The white front of a serving robot's column, with a glass-covered advertising screen in it. Datum: the floor under the robot's middle; y rearward, z up.

- Outline: from the front middle (y = -268) round to the side, arcs of radius 1,200 to 5.5°, 95 to 57° and 200 to 90°. From z = 235 up to shoulders at z = 1,092.
- Rear edge at y = -207, against the back cover; below z = 277 it runs on to y = -120.
- Glass: curved like the face, 288 × 500 mm, corners 53, centre z = 711, 3 mm with its tape, flush.
- Display behind it: 292 × 496 mm, front at y = -246.
- Sheets across the frame, front at y = -225, take screws from behind at x = ±160, z = 305, 480, 711 and 925.
- A rounded head, 306 mm wide at z = 1,149.5 and reaching down to z = 1,005, sits between the shoulders. It narrows behind y = -208.
- No fixing in view; knocks from chairs. 2,000 a year.

Bosses, a glass seat and a clean face in one piece call for injection moulding, in ABS, which takes knocks. A thermoformed skin would need the seat and eight bosses bonded in.

The tool opens forward. The outline helps: even at the rearmost edge, y = -120, the side still leans 2.7 degrees to the draw. But the window's flanks and the edges at z = 235 and z = 277 follow the draw, and with no draft they would scrape along the steel. So the flanks open forward by 1 degree, which takes 0.05 mm on each 3 mm step; as the face is curved, the window comes out 0.1 to 0.4 mm larger on each side. The two edges have half a degree. The lower one rises 1.3 mm over its 148 mm towards the front, so at its rear end it still meets the white band round the waist at z = 235. The upper one falls 0.3 mm over its 37 mm towards the rear.

The wall is 3.9 mm thick and the glass takes 3 mm of it. So the seat steps inward: a ledge 3 mm thick reaches 8 mm in from the window's edge, and the tape holds the glass on it. It just passes in front of the display. The sprue enters on this ledge and is drilled out, and the glass covers the mark.

Eight bosses reach back to the frame's sheets and take 3.5 mm screws from behind, so none shows. The shoulders are cut out round the head with a 1.5 mm gap at the front. It opens to about 5 mm at their rear edge, since the head narrows there and the tool's core, which leaves rearward, can't follow it.

The model, in CadQuery:

```python
"""Front shell."""

import math
import cadquery as cq

nose_y = -268
plan_arcs = ((1200, 5.5), (95, 57), (200, 90))
wall = 3
waist_z = 235
waist_top = 277
front_wall, seam_y, ear_r = 3.9, -207, 50
waist_seam_y = -120
shoulder = ((965, 0, 0), (982, 0.9, 0), (1000, 4, 0), (1020, 10, 0), (1040, 18, 0.3), (1055, 25, 1.7),
            (1067, 31, 5.5), (1077, 37, 12.5), (1084, 41, 21), (1089, 44, 31), (1092, 46, 42))
display_z, display_window, ledge = 711, (288, 500, 53), 8
display_glass_t = 3
sprue_z, sprue_d = display_z - display_window[1] / 2 + ledge / 2, 5
face_z = 1149.5
bezel_rows = ((-269, 10, 143.5, 100.5, 100.5, 3.6, 3.6), (-252, 8.5, 147.7, 101.3, 121, 3.45, 3.8),
              (-233, 6, 150.6, 101.6, 136, 3.3, 3.9), (-212, 3, 152.3, 102, 143, 3.2, 3.9), (-188, 0, 153.2, 102.8, 146, 3.15, 3.9))
upright_y = -203
upright_size = (20, 40)
upright_front = upright_y - upright_size[1] / 2
sheet_t = 2
shell_boss_x, shell_boss_zs = 160, (305, 480, 711, 925)
pilot = 2.8
boss_d = 7.5
FAR = 600


def sin(degrees):
    return math.sin(math.radians(degrees))


def cos(degrees):
    return math.cos(math.radians(degrees))


def tan(degrees):
    return math.tan(math.radians(degrees))


def front(y, z=0, x=0, rise=0):
    """A plane that looks forward, and upward by the rise."""
    return cq.Plane(origin=(x, y, z), xDir=(1, 0, 0), normal=(0, -cos(rise), sin(rise)))


def plan_point(angle, grow=0):
    """The point of the plan's front right quarter at which its normal has turned by the angle."""
    x, y, start = 0, nose_y, 0
    for r, end in plan_arcs:
        stop = min(end, angle)
        x, y, start = x + r * (sin(stop) - sin(start)), y + r * (cos(start) - cos(stop)), stop
    return x + grow * sin(angle), y - grow * cos(angle)


def plan(grow=0, z=0, y=0):
    """The closed outline of the plan at the height, moved back by y."""
    a, b, c = (end for _, end in plan_arcs)
    ab, bc = (a + b) / 2, (b + c) / 2

    def at(angle, sx, sy):
        px, py = plan_point(angle, grow)
        return sx * px, sy * py

    return (
        cq.Workplane("XY", origin=(0, y, z))
        .moveTo(*at(a, -1, 1))
        .threePointArc(at(0, 1, 1), at(a, 1, 1))
        .threePointArc(at(ab, 1, 1), at(b, 1, 1))
        .threePointArc(at(bc, 1, 1), at(c, 1, 1))
        .lineTo(*at(c, 1, -1))
        .threePointArc(at(bc, 1, -1), at(b, 1, -1))
        .threePointArc(at(ab, 1, -1), at(a, 1, -1))
        .threePointArc(at(0, 1, -1), at(a, -1, -1))
        .threePointArc(at(ab, -1, -1), at(b, -1, -1))
        .threePointArc(at(bc, -1, -1), at(c, -1, -1))
        .lineTo(*at(c, -1, 1))
        .threePointArc(at(bc, -1, 1), at(b, -1, 1))
        .threePointArc(at(ab, -1, 1), at(a, -1, 1))
        .close()
    )


def oval(plane, w, top, bottom, n_top, n_bottom, count=32):
    """A full oval on the plane: n is 2 for an ellipse, and larger for squarer corners."""
    points = []
    for k in range(count):
        a = 360 * k / count - 90
        h, n = (top, n_top) if 0 <= a <= 180 else (bottom, n_bottom)
        r = (abs(cos(a)) ** n + abs(sin(a)) ** n) ** (-1 / n)
        points.append(cq.Vector(w * r * cos(a), h * r * sin(a), 0))
    edge = cq.Edge.makeSpline(points, periodic=True, parameters=[float(k) for k in range(count + 1)])
    return cq.Wire.assembleEdges([edge]).moved(cq.Location(plane))


def slopes(points):
    """The angle by which each point's chord turns away from the first coordinate."""
    near = [(points[max(k - 1, 0)], points[min(k + 1, len(points) - 1)]) for k in range(len(points))]
    return [math.degrees(math.atan2(b[1] - a[1], b[0] - a[0])) for a, b in near]


def shoulder_rows(inset):
    turns = slopes([(z, draw) for z, _, draw in shoulder])
    return [(z - inset * sin(a), lean, draw + inset * cos(a)) for (z, lean, draw), a in zip(shoulder, [0] + turns[1:])]


def column_body(inset=0):
    # Starts 1 lower than the shell, whose foot before_seam trims
    foot = waist_z - 1 - inset
    top = cq.Solid.makeLoft([plan(-draw, z, lean).val() for z, lean, draw in shoulder_rows(inset)])
    return plan(-inset, foot).extrude(shoulder[0][0] - foot).union(cq.Workplane(obj=top))


def before_seam():
    """All that lies in front of the white shell's edge."""
    line = [(seam_y + lean, z) for z, lean, _ in shoulder]
    y, z, r, top = seam_y, waist_top, ear_r, (line[-1][0] + 40, line[-1][1] + 60)
    # Draft: the lower edge rises forward, and the upper one falls rearward
    rise, fall = [run * tan(0.5) for run in (waist_seam_y + FAR, waist_seam_y - seam_y - ear_r)]
    bulge = r * (1 - cos(45))
    return (
        cq.Workplane("YZ")
        .spline(line)
        .lineTo(*top)
        .lineTo(-FAR, top[1])
        .lineTo(-FAR, waist_z + rise)
        .lineTo(waist_seam_y, waist_z)
        .lineTo(waist_seam_y, z - fall)
        .lineTo(y + r, z)
        .threePointArc((y + bulge, z + bulge), (y, z + r))
        .close()
        .extrude(FAR, both=True)
    )


def bezel_body(inset=0):
    turns = slopes([(row[0], row[4]) for row in bezel_rows])
    return cq.Workplane(obj=cq.Solid.makeLoft(
        [oval(front(y, face_z, rise=rise), w - inset, top - inset, bottom - inset / cos(a), *n)
         for (y, rise, w, top, bottom, *n), a in zip(bezel_rows, turns)]))


def head_seat(grow):
    """The room that the head takes between the shoulders."""
    y, _, w, top, bottom, *n = bezel_rows[-1]
    return cq.Workplane(obj=cq.Solid.makeLoft(
        [oval(front(at, face_z), w + grow + more, top + grow + more, bottom + grow + more, *n)
         for at, more in ((y - 6, 0.2), (y + 94, 2))]))


def display_prism(grow):
    w, h, r = display_window
    window = cq.Sketch().rect(w + 2 * grow, h + 2 * grow).vertices().fillet(r + grow).reset()
    return cq.Workplane(front(seam_y - 38, display_z)).placeSketch(window).extrude(60, taper=-1)  # widens forward, as draft


def display_layer(outer, inner, grow):
    """What lies between two depths under the white shell's face, within the display window."""
    z = display_z - FAR / 2
    return plan(-outer, z).extrude(FAR).cut(plan(-inner, z).extrude(FAR)).intersect(display_prism(grow))


def boss_pegs(d, draft, floor):
    """Round bodies at the shell's bosses that widen by the draft and end at the floor's depth under the face."""
    return (
        cq.Workplane(front(upright_front - sheet_t))
        .pushPoints(shell_bosses)
        .circle(d / 2)
        .extrude(30, taper=-draft)
        .intersect(plan(-floor, waist_z).extrude(shoulder[0][0] - waist_z))
    )


def front_shell_blank():
    return (
        column_body()
        .cut(column_body(front_wall))
        .intersect(before_seam())
        .cut(bezel_body(-1.5))
        .cut(head_seat(1.5))
        # Ledge and recess for the cover glass
        .union(display_layer(1, display_glass_t + wall, 2.5))
        .cut(display_layer(-1, display_glass_t, 0))
        .cut(display_prism(-ledge))
        # Bosses for the screws from behind
        .union(boss_pegs(boss_d - 0.5, 0.6, 1))
        .cut(boss_pegs(pilot, 0, 2.4))
    )


shell_bosses = [(sx * shell_boss_x, z) for sx in (-1, 1) for z in shell_boss_zs]

sprue = cq.Workplane("XZ", origin=(0, nose_y, sprue_z)).circle(sprue_d / 2).extrude(-10)

result = front_shell_blank().cut(sprue)  # the sprue is drilled out of the ledge
```
